- One of two links in a folding brace that holds a chair's crossed legs open. This link must also stop the knee just past straight.
- Datum: knee centre, on the face toward the other link. X points away from this link's leg; Z points toward the other link.
- Knee: 8 mm rivet, with a 16 mm washer on one face and a 16 mm disc spring on the other.
- Leg: 8 mm rivet at X −90.8.
- Other link: 24 mm wide, lying from Z 1 to Z 4. Locked, it leaves the knee along +X, turned 4.5° toward +Y. It must swing freely away from there, toward −Y.
- Thrust when locked: 1.9 kN between the leg rivets, whose line passes 3.7 mm from the knee.
- Dry use; 10,000 a year.

The stop can be part of the link if the strip runs on past the knee and a tab is bent up from its edge. I stamp it from 3 mm S355MC steel, which takes the tab's 1.5 mm inner radius, and zinc plate it. The bar is 24 mm wide with round ends and 8.2 mm holes.

The tab spans 12 to 26 mm beyond the knee, clear of the 8 mm radius of the washer and spring. Its inner face lies 14.1 mm from the centreline, where the other link's edge arrives at 4.5°. It stands 5.5 mm above the face, so it overlaps the other link fully.

At its far end the stop force is 1,900 N × 3.7 mm / 26 mm, about 270 N. That bends the tab's root to about 71 MPa if the whole 14 mm width works.

The thrust gives 40 MPa across the knee hole. The sideways step between the links adds bending. Their middles lie 4 mm apart, and each link takes half of 1,900 N × 4 mm, which is 160 MPa on the 15.8 mm of strip left beside the hole. That makes 200 MPa. DC01, the usual steel for such stampings, can be counted on for only 140 MPa before it yields, so I chose S355MC, which yields at 355 MPa or more. The other link is as wide and as thick, and takes the other half of the bending, so I'm asking its designer for 3 mm S355MC too. Samples still need a load test.

CAD program (FreeCAD, mm):

```python
"""Stop link. Z = 0 is the face away from the other link; the brief's datum lies at Z = LINK_T."""

import FreeCAD as App
import Part
from FreeCAD import Vector
from math import acos, cos, radians, tan

SLOPE = 43
RIVET_D = 8
PLAY = 0.2
BRACE_Y = 130
LINK_W, LINK_T = 24, 3  # S355MC: DC01 would yield beside the knee hole
PLAIN_L, STOP_L = 99.5, 90.8  # unequal, so that they fold clear of the splayed outer leg
TAB_FROM, TAB_TO, TAB_R, TAB_L = 12, 26, 1.5, 4  # the stop beyond the knee
COS = cos(radians(SLOPE))


def knee_angle(span):
    """How far out of line the links are when their ends are so far apart."""
    return acos((span**2 - PLAIN_L**2 - STOP_L**2) / (2 * PLAIN_L * STOP_L))


BRACE_SPAN = 2 * BRACE_Y * COS
OVER_CENTRE = knee_angle(BRACE_SPAN)
TAB_Y = LINK_W / 2 / cos(OVER_CENTRE) + TAB_TO * tan(OVER_CENTRE)  # the other link's edge, when locked

r = LINK_W / 2
p1 = Vector(-STOP_L, -r, 0)
p2 = Vector(TAB_TO, -r, 0)
p3 = Vector(TAB_TO, r, 0)
p4 = Vector(-STOP_L, r, 0)
outline = Part.Wire([
    Part.LineSegment(p1, p2).toShape(),
    Part.Arc(p2, Vector(TAB_TO + r, 0, 0), p3).toShape(),
    Part.LineSegment(p3, p4).toShape(),
    Part.Arc(p4, Vector(-STOP_L - r, 0, 0), p1).toShape(),
])
bar = Part.Face(outline).extrude(Vector(0, 0, LINK_T))
for x in (0, -STOP_L):
    bar = bar.cut(Part.makeCylinder((RIVET_D + PLAY) / 2, LINK_T + 2, Vector(x, 0, -1)))

bend = Vector(TAB_FROM, TAB_Y - TAB_R, LINK_T + TAB_R)  # centre of the bend
diagonal = Vector(0, cos(radians(45)), -cos(radians(45)))
t1 = Vector(TAB_FROM, 0, 0)
t2 = Vector(TAB_FROM, TAB_Y - TAB_R, 0)
t3 = Vector(TAB_FROM, TAB_Y + LINK_T, LINK_T + TAB_R)
t4 = t3 + Vector(0, 0, TAB_L)
t5 = t4 - Vector(0, LINK_T, 0)
t6 = t5 - Vector(0, 0, TAB_L)
t7 = Vector(TAB_FROM, TAB_Y - TAB_R, LINK_T)
t8 = Vector(TAB_FROM, 0, LINK_T)
profile = Part.Wire([
    Part.LineSegment(t1, t2).toShape(),
    Part.Arc(t2, bend + diagonal * (TAB_R + LINK_T), t3).toShape(),
    Part.LineSegment(t3, t4).toShape(),
    Part.LineSegment(t4, t5).toShape(),
    Part.LineSegment(t5, t6).toShape(),
    Part.Arc(t6, bend + diagonal * TAB_R, t7).toShape(),
    Part.LineSegment(t7, t8).toShape(),
    Part.LineSegment(t8, t1).toShape(),
])
tab = Part.Face(profile).extrude(Vector(TAB_TO - TAB_FROM, 0, 0))

result = bar.fuse(tab).removeSplitter()
Part.show(result)
```
